When a control cabinet's door is pulled past its open position, a flat stay stops it, and this piece anchors the stay's fixed end to the 1.9 mm sheet roof. The stay turns on an M6 shoulder screw, 25 mm right of the cabinet's middle and 29 mm behind its front; the screw's shoulder bears upward on a face 21.6 mm below the roof's underside, and its nut goes on above. The stay pulls with 900 N, level, at 32 degrees to the front edge and about 23 mm below the roof; the cabinet is 366 mm wide inside, its roof's front rim ends 1.9 mm behind the front, and the yearly need is 60.

The roof is thin, so the pull must enter it along a line and not at a point. The hanger is therefore a long angle: 306 mm of S235, 3.04 mm thick, laser-cut, bent once, and welded to the roof along the edge of its upright leg. It is coated with the cabinet.

The leg is 21.6 mm tall, which puts the level flange's underside where the screw's shoulder bears. Of the 900 N, about 470 N act square to the leg. With a 23 mm lever that is 10.8 N m, or 23 MPa if the whole length shares it; near the screw it will be higher.

The 6.6 mm hole lies 17 mm behind the leg's front face, so the nut clears the bend and a spanner gets in. The leg then stands 10 mm behind the roof's rim. The flange runs 12 mm past the hole, and its free corners are rounded to 5 mm.

The model, in CadQuery:

```python
"""Stay hanger, the way up it is welded in.

x = 0 is the cabinet's middle, y = 0 the screw's axis, z = 0 the flange's underside; +x is right, +y is to the back.
"""

import cadquery as cq

CAB_H = 510
SHEET = 1.9
STAY_X, STAY_Z = (70, 25), 484  # on the door and under the roof
SHOULDER_L = 2.5
ANGLE_L, ANGLE_NOSE, ANGLE_CORNER = 306, 12, 5
HANGER_T = 3.04
HANGER_R = 3.2
HANGER_REACH = 17
HANGER_Z = STAY_Z + SHOULDER_L
HANGER_H = CAB_H - SHEET - HANGER_Z
CLEARANCE = {4: 4.5, 6: 6.6, 8: 9, 10: 12, 12: 13.5, 16: 17.5}

reach = HANGER_REACH
leg = HANGER_H
thickness = HANGER_T
radius = HANGER_R
hole_x = STAY_X[1]

angle = (
    cq.Workplane("YZ")
    .polyline([
        (ANGLE_NOSE, 0),
        (-reach, 0),
        (-reach, leg),
        (thickness - reach, leg),
        (thickness - reach, thickness),
        (ANGLE_NOSE, thickness),
    ])
    .close()
    .extrude(ANGLE_L / 2, both=True)
)
angle = angle.edges(cq.selectors.NearestToPointSelector((0, -reach, 0))).fillet(radius + thickness)
angle = angle.edges(cq.selectors.NearestToPointSelector((0, thickness - reach, thickness))).fillet(radius)
angle = angle.edges("|Z").edges(">Y").fillet(ANGLE_CORNER)

hole = cq.Workplane("XY").center(hole_x, 0).circle(CLEARANCE[6] / 2).extrude(thickness)

result = angle.cut(hole)
```
